Inside an encoder, a glass disc must run in a closed, dark space with a light source held over its tracks. Design the one piece that does both and also carries the main circuit board. Yearly need: 6,000.

Heights start at the housing's rear face; angles are seen from behind, 0° to the right. The housing is 62 mm across, with two 2 mm holes at 28.4 mm radius, 30° and 150°, and three M2.5 threads at 27.5 mm radius, from 90° every 120°. The disc is 44 mm across and its top is at 4.8 mm. The board, also 62 mm, lies at 7 mm, held by the same three screws. It can be notched at 270°.

The emitter is a 4.7 mm can with a 5.4 mm flange, seated at 11 mm, facing down, centred 18.5 mm from the axis at 270°. It is bonded in. Expect up to 105 °C.

Walls, pegs and lamp holder in one piece make this a moulding. Black glass-filled PBT keeps stray light off the detector and holds its shape at 105 °C.

The wall is 1.6 mm thick and 7 mm high, so the board closes the top. Three screw bosses grow inward from it and still leave more than 2 mm to the disc. The screws clamp but do not locate; two 1.9 mm pegs do that, since the lamp has to stand over the tracks.

The holder is a 9 mm wide tongue from the wall at 270°, 2.6 mm thick. Its underside is at 5.8 mm, 1 mm above the disc. A collar rises from it through the board's notch to 11 mm, where the emitter's flange seats. The bore is 4.8 mm, which leaves 0.05 mm all round for adhesive. Walls and pegs taper slightly so that they leave the mould.

The model, in CadQuery:

```python
"""Dust ring. Closes the room round the disc, carries the main board, and holds the emitter over the tracks; two pegs place it on the housing."""

from math import radians, sqrt, tan
import cadquery as cq

CLEAR = {2.5: 2.9, 3: 3.4, 4: 4.5, 6: 6.6, 8: 9.0}
GLUE_LINE = 0.05
CORE_DRAFT = 3
ENCODER_D = 62
TRACK_R = 18.5
RING_H = 7
RING_WALL = 1.6
RING_SCREW_R = 27.5
RING_SCREW_ANGLE = 90
RING_BOSS_D = 5.8
RING_PEG_R, RING_PEG_ANGLES, RING_PEG_D, RING_PEG_L, RING_PEG_PLAY = 28.4, (30, 150), 2, 2, 0.1
HOLDER_W, HOLDER_R, HOLDER_T, HOLDER_Z0, HOLDER_Z1 = 9, 14.5, 2.6, 5.8, 11
HOLDER_CORNER_R = 1.5
LED_D = 4.7


def lean(depth, angle):
    """How far a drafted wall moves over its depth."""
    return depth * tan(radians(angle))


def wall_boss(d, reach, z=0):
    """A screw boss that runs into the wall on its +x side."""
    return (
        cq.Workplane("XY", origin=(0, 0, z))
        .moveTo(0, -d / 2)
        .lineTo(reach, -d / 2)
        .lineTo(reach, d / 2)
        .lineTo(0, d / 2)
        .threePointArc((-d / 2, 0), (0, -d / 2))
        .close()
        .val()
    )


rim = ENCODER_D / 2
ring = (
    cq.Workplane("XZ")
    .polyline([(rim - RING_WALL, 0), (rim, 0), (rim - lean(RING_H, 1), RING_H), (rim - RING_WALL - lean(RING_H, 1), RING_H)])
    .close()
    .revolve(360, (0, 0, 0), (0, 1, 0))
)

# screw bosses
screws = cq.Workplane("XY").polarArray(RING_SCREW_R, RING_SCREW_ANGLE, 360, 3)
boss = cq.Solid.makeLoft([wall_boss(RING_BOSS_D - 2 * lean(RING_H, 1), 2.7), wall_boss(RING_BOSS_D, 2.7, RING_H)], True)
ring = ring.union(screws.eachpoint(lambda loc: boss.moved(loc)))

# pegs, each under a rib on the wall
rib = cq.Solid.makeLoft([wall_boss(RING_PEG_D + 0.6, 1.8), wall_boss(RING_PEG_D + 0.6 + 2 * lean(RING_H, 1), 1.8, RING_H)], True)
peg_r = (RING_PEG_D - RING_PEG_PLAY) / 2
peg = cq.Solid.makeCone(peg_r - lean(RING_PEG_L, CORE_DRAFT), peg_r, RING_PEG_L, cq.Vector(0, 0, -RING_PEG_L))
ribbed_peg = cq.Workplane(obj=rib).union(cq.Workplane(obj=peg)).translate((RING_PEG_R, 0, 0))
for angle in RING_PEG_ANGLES:
    ring = ring.union(ribbed_peg.rotate((0, 0, 0), (0, 0, 1), angle))

# emitter holder
holder_rim = rim - 0.3
holder_y = -sqrt(holder_rim**2 - (HOLDER_W / 2) ** 2)
holder = (
    cq.Workplane("XY", origin=(0, 0, HOLDER_Z0))
    .moveTo(HOLDER_W / 2, holder_y)
    .lineTo(HOLDER_W / 2, -HOLDER_R - HOLDER_CORNER_R)
    .tangentArcPoint((-HOLDER_CORNER_R, HOLDER_CORNER_R))
    .lineTo(-HOLDER_W / 2 + HOLDER_CORNER_R, -HOLDER_R)
    .tangentArcPoint((-HOLDER_CORNER_R, -HOLDER_CORNER_R))
    .lineTo(-HOLDER_W / 2, holder_y)
    .threePointArc((0, -holder_rim), (HOLDER_W / 2, holder_y))
    .close()
    .extrude(HOLDER_T, taper=1)
)
collar = (
    cq.Workplane("XY", origin=(0, -TRACK_R, HOLDER_Z0 + HOLDER_T))
    .circle(LED_D / 2 + 1.1)
    .extrude(HOLDER_Z1 - HOLDER_Z0 - HOLDER_T, taper=1)
)
ring = ring.union(holder).union(collar)

# screw holes and emitter hole
screw_hole = cq.Solid.makeCone(CLEAR[2.5] / 2 + lean(RING_H, 0.7), CLEAR[2.5] / 2, RING_H)
ring = ring.cut(screws.eachpoint(lambda loc: screw_hole.moved(loc)))
ring = ring.faces(">Z").workplane(origin=(0, -TRACK_R, 0)).hole(LED_D + 2 * GLUE_LINE)

result = ring
```
